Please design the plate that closes the cable opening in a cabinet floor and holds the cable entries. It will be made 600 times a year, for indoor use at IP54.

Datum: middle of the opening, y toward the back. The opening is 504 × 296 mm. M6 studs stand at x = ±263 with y = ±159 and ±53, and at x = ±157.8 and ±52.6 with y = ±159. The plate rests on washers and a foam frame 22 mm wide; the studs stand 9.2 mm above the washers.

Twenty-four single-core cables, 400 A AC each, rise in four groups at x = -205, -125, -45 and 35. From each group's x they lie at (-20,-121) (20,-79) (-20,-37) (-20,21) (20,63) (16,121). Five smaller cables rise at (109,121) (167,121) (225,121) (167,21) (225,21). Every entry takes an M40 gland or a grommet, hole 40.3 mm.

What decides the material is the single cores. A steel plate would close a magnetic ring round each 400 A conductor and heat up, so the plate is aluminium, 5052-H32.

It is a flat blank, cut by laser with all its holes: 29 of 40.3 mm for the entries and sixteen of 6.6 mm for the studs. At 600 a year a punching tool isn't worth having.

The outline of 548 × 340 mm covers the foam frame to its outer edge. Thickness is 3 mm: with an M6 nut of 5.2 mm on top, a stud still shows 1 mm of thread.

Neighbouring entries are 58 mm apart at the closest. That leaves 17.7 mm of metal between holes, and room to turn the glands. The outermost holes stay about 7 mm inside the opening, clear of the seal.

The model, in build123d:

```python
"""Gland plate. Aluminium, so that no steel closes round a single core."""

from build123d import *

ENTRY_W = 504
ENTRY_D = 296
ENTRY_R = 6
GLAND_RIM = 22
GLAND_T = 3
GLAND_GASKET_T = 4
GLAND_HOLE = 40.3  # takes an M40 gland or a membrane grommet
GLAND_ROW_XS = (-20, 20, -20, -20, 20, 16)  # from each pole: two cables rise under each bar's end
GLAND_ROW_YS = (-121, -79, -37, 21, 63, 121)  # 58 between glands leaves room to turn them
SIDE_GLAND_XS = (109, 167, 225)  # three earths at the back, two control cables before them
SIDE_GLANDS = [(x, GLAND_ROW_YS[-1]) for x in SIDE_GLAND_XS] + [(x, GLAND_ROW_YS[-3]) for x in SIDE_GLAND_XS[1:]]
GLAND_SPANS = (5, 3)  # between the studs along each edge
GLAND_STUDS = [((i / GLAND_SPANS[0] - 0.5) * (ENTRY_W + GLAND_RIM), (j / GLAND_SPANS[1] - 0.5) * (ENTRY_D + GLAND_RIM))
               for i in range(GLAND_SPANS[0] + 1) for j in range(GLAND_SPANS[1] + 1) if i in (0, GLAND_SPANS[0]) or j in (0, GLAND_SPANS[1])]
POLES, POLE_PITCH, FIRST_POLE = 4, 80, -205  # L1, L2, L3, N
POLE_XS = [FIRST_POLE + POLE_PITCH * i for i in range(POLES)]
GLAND_HOLES = [(pole + x, y) for x, y in zip(GLAND_ROW_XS, GLAND_ROW_YS) for pole in POLE_XS] + SIDE_GLANDS
CLEAR = {3: 3.4, 4: 4.5, 5: 5.5, 6: 6.6, 8: 9, 10: 11}
CUT = Mode.SUBTRACT


def holes(d, places, plane=Plane.XY, reach=200):
    """Through holes in the open part, square to a plane."""
    with Locations(*[plane.location * Pos(x, y) for x, y in places]):
        Cylinder(d / 2, 2 * reach, mode=CUT)


GLAND_GASKET = (ENTRY_W + 2 * GLAND_RIM, ENTRY_D + 2 * GLAND_RIM, ENTRY_R), (ENTRY_W, ENTRY_D, ENTRY_R), GLAND_GASKET_T, GLAND_STUDS

with BuildPart() as plate:
    with BuildSketch():
        RectangleRounded(*GLAND_GASKET[0])
    extrude(amount=GLAND_T)
    holes(GLAND_HOLE, GLAND_HOLES)
    holes(CLEAR[6], GLAND_STUDS)

result = plate.part
```
